The welding lead and two water lines reach a robot's turret in a corrugated hose, and something has to hold the hose's end there. The turret offers a flat pad with two M6 threads, 44 mm apart. The hose's fitting has an M40 x 1.5 thread 13 mm long, a 46 mm hexagon outside and a 6 mm lock nut inside. Its axis is level, 58 mm above the pad and midway between the threads, and the fitting's outer seat lies 30 mm beyond them.

As the turret swings, the hose drags on its fitting with up to 100 N in any direction. Spatter and dust settle here. The yearly number is 300.

A bent angle does this with one cut and one bend, and at 300 a year it needs no tool of its own. I take 4 mm S235 with an inner bend radius of 4, powder coated.

The foot is 42 long and has two 6.6 mm holes. The leg is 66 wide and 90 high, with a 40.5 mm hole at 58. That leaves about 12 mm of metal above the hole and at its sides. The top corners are rounded to 24, so they follow the fitting.

A 100 N pull at 58 mm bends the leg's root with 5.8 N m. The section there has 66 × 4² / 6 = 176 mm³, so the stress is 33 MPa, far below the steel's 235. The 4 mm also leaves enough of the 13 mm thread for the nut.

The model, in build123d:

```python
"""Hose bracket."""

import math
from dataclasses import dataclass, replace
from build123d import *

STOCK = 3  # machining stock on castings
DRAFT = 1.5
PITCH = {3: 0.5, 4: 0.7, 5: 0.8, 6: 1, 8: 1.25, 10: 1.5, 12: 1.75, 16: 2}
CLEARANCE = {3: 3.4, 4: 4.5, 5: 5.5, 6: 6.6, 8: 9, 10: 11, 12: 13.5, 16: 18}
COUNTERBORE = {3: 6.5, 4: 8, 5: 10, 6: 11, 8: 15, 10: 18, 12: 20, 16: 26}
ADD, CUT = Mode.ADD, Mode.SUBTRACT
ORIGIN = Location()


def facing(way, x=0, y=0, z=0):
    """A place at x, y, z whose z axis looks along way."""
    across, out = {"+x": ((0, 1, 0), (1, 0, 0)), "-x": ((0, -1, 0), (-1, 0, 0)), "+y": ((1, 0, 0), (0, 1, 0)), "-y": ((1, 0, 0), (0, -1, 0)), "+z": ((1, 0, 0), (0, 0, 1)), "-z": ((1, 0, 0), (0, 0, -1))}[way]
    return Plane((x, y, z), x_dir=across, z_dir=out).location


def up(z):
    return Pos(0, 0, z)


def rectangle(x0, y0, x1, y1, radius=0):
    return (x0, y0, radius), (x1, y0, radius), (x1, y1, radius), (x0, y1, radius)


def inset(corners, by):
    """The outline (x, y, corner radius) moved inward."""
    points = [Vector(c[0], c[1]) for c in corners]
    sense = math.copysign(1, sum(a.cross(b).Z for a, b in zip(points, points[1:] + points[:1])))
    moved = []
    for before, here, after, corner in zip(points[-1:] + points, points, points[1:] + points[:1], corners):
        a, b = (here - before).normalized(), (after - here).normalized()
        place = here + Vector(-a.Y - b.Y, a.X + b.X) * (sense * by / (1 + a.dot(b)))
        moved.append((place.X, place.Y, max(corner[2] - by * math.copysign(1, sense * a.cross(b).Z), 2) if corner[2] else 0))
    return tuple(moved)


def outline(corners):
    """The face inside a row of corners (x, y) or (x, y, radius)."""
    points, runs = [Vector(c[0], c[1]) for c in corners], []
    for before, here, after, corner in zip(points[-1:] + points, points, points[1:] + points[:1], corners):
        radius = corner[2] if len(corner) > 2 else 0
        a, b = (before - here).normalized(), (after - here).normalized()
        half = math.acos(max(-1, min(1, a.dot(b)))) / 2
        runs.append((here + a * (radius / math.tan(half)), here + (a + b).normalized() * (radius / math.sin(half) - radius), here + b * (radius / math.tan(half))) if radius else (here,))
    edges = []
    for run, following in zip(runs, runs[1:] + runs[:1]):
        if len(run) == 3:
            edges.append(Edge.make_three_point_arc(*run))
        if (following[0] - run[-1]).length > 1e-6:
            edges.append(Edge.make_line(run[-1], following[0]))
    face = Face(Wire(edges))
    return face if face.normal_at().Z > 0 else -face


@dataclass(frozen=True)
class Bolts:
    """A group of cap screws. They go into the tapped face at z = 0 of at, and their heads bear at z = grip."""
    size: int
    length: int
    grip: float
    points: tuple
    at: Location = ORIGIN
    through: float = 0  # thickness of a piece that is tapped right through
    deep: float = 0  # thread depth, where a standard sets it

    @property
    def pitch(self):
        return PITCH[self.size]

    @property
    def depth(self):
        return self.through or self.deep or math.ceil(self.length - self.grip + 1.5 * self.pitch)

    @property
    def drilled(self):
        return self.through or self.depth + math.ceil(2.5 * self.pitch)

    @property
    def mouths(self):
        return [self.at * Pos(x, y) for x, y in self.points]

    @property
    def heads(self):
        return [mouth * up(self.grip) for mouth in self.mouths]

    @property
    def threads(self):
        return [{"male": False, "d": self.size, "pitch": self.pitch, "from": list(m.position), "to": list((m * up(-self.depth)).position)} for m in self.mouths]

    def on(self, place):
        return replace(self, at=place * self.at)

    def seen_from(self, place):
        return self.on(place.inverse())


@dataclass(frozen=True)
class Land:
    """A flat machined face at z = 0 of at: all that stands within corners, up to height, is milled away."""
    at: Location
    corners: tuple
    height: float = 2 * STOCK


def pad(at, corners, height, draft=0, mode=ADD):
    """Extrudes an outline along z of at; with draft it narrows as it goes."""
    if draft:
        loft([at * outline(corners), at * up(height) * outline(inset(corners, abs(height) * math.tan(math.radians(draft))))], ruled=True, mode=mode)
    else:
        extrude(at * outline(corners), amount=height, dir=Plane(at).z_dir, mode=mode)


def side_pad(corners, y0, y1, draft=DRAFT, mode=ADD):
    """A pad whose outline (x, z, radius) stands at y0 and runs to y1."""
    pad(facing("-y", y=y0), corners, y0 - y1, draft, mode)


def holes(places, d, depth):
    with Locations(*places):
        Cylinder(d / 2, depth, align=(Align.CENTER, Align.CENTER, Align.MAX), mode=CUT)


def cleared(bolts, sunk=0, below=0):
    """Clearance holes under the heads, with counterbores that are sunk deep."""
    holes(bolts.heads, CLEARANCE[bolts.size], bolts.grip + below)
    if sunk:
        holes([head * up(sunk) for head in bolts.heads], COUNTERBORE[bolts.size], sunk)


TURRET_DECK = 218
DRESS_PAD = rectangle(58, -96, 140, -8, 10)
TURRET_DRESS_LAND = Land(up(TURRET_DECK + 4), inset(DRESS_PAD, -2))
DRESS_BOLTS = Bolts(6, 14, 4, ((122, -80), (122, -36)), TURRET_DRESS_LAND.at)


@dataclass(frozen=True)
class Angle:
    """A bent bracket. Its outer corner lies on the y axis, the foot runs toward -x and the leg stands along z; the bend's inner radius is one thickness."""
    thickness: float
    width: float
    foot: float
    leg: float
    corner: float
    bolts: Bolts
    hole: float
    hole_at: float


HOSE_THREAD = 40
HOSE_BRACKET_AT = TURRET_DRESS_LAND.at * Pos(152, -58)
HOSE_BRACKET = Angle(DRESS_BOLTS.grip, 66, 42, 90, 24, DRESS_BOLTS.seen_from(HOSE_BRACKET_AT), HOSE_THREAD + 0.5, 58)
angle = HOSE_BRACKET

t, half = angle.thickness, angle.width / 2
with BuildPart() as bracket:
    side_pad(((-angle.foot, 0), (0, 0, 2 * t), (0, angle.leg), (-t, angle.leg), (-t, t, t), (-angle.foot, t)), -half, half, 0)
    fillet(bracket.edges().filter_by(Axis.X).group_by(Axis.Z)[-1], angle.corner)
    cleared(angle.bolts)
    holes([facing("+x", z=angle.hole_at)], angle.hole, t)

result = bracket.part
```
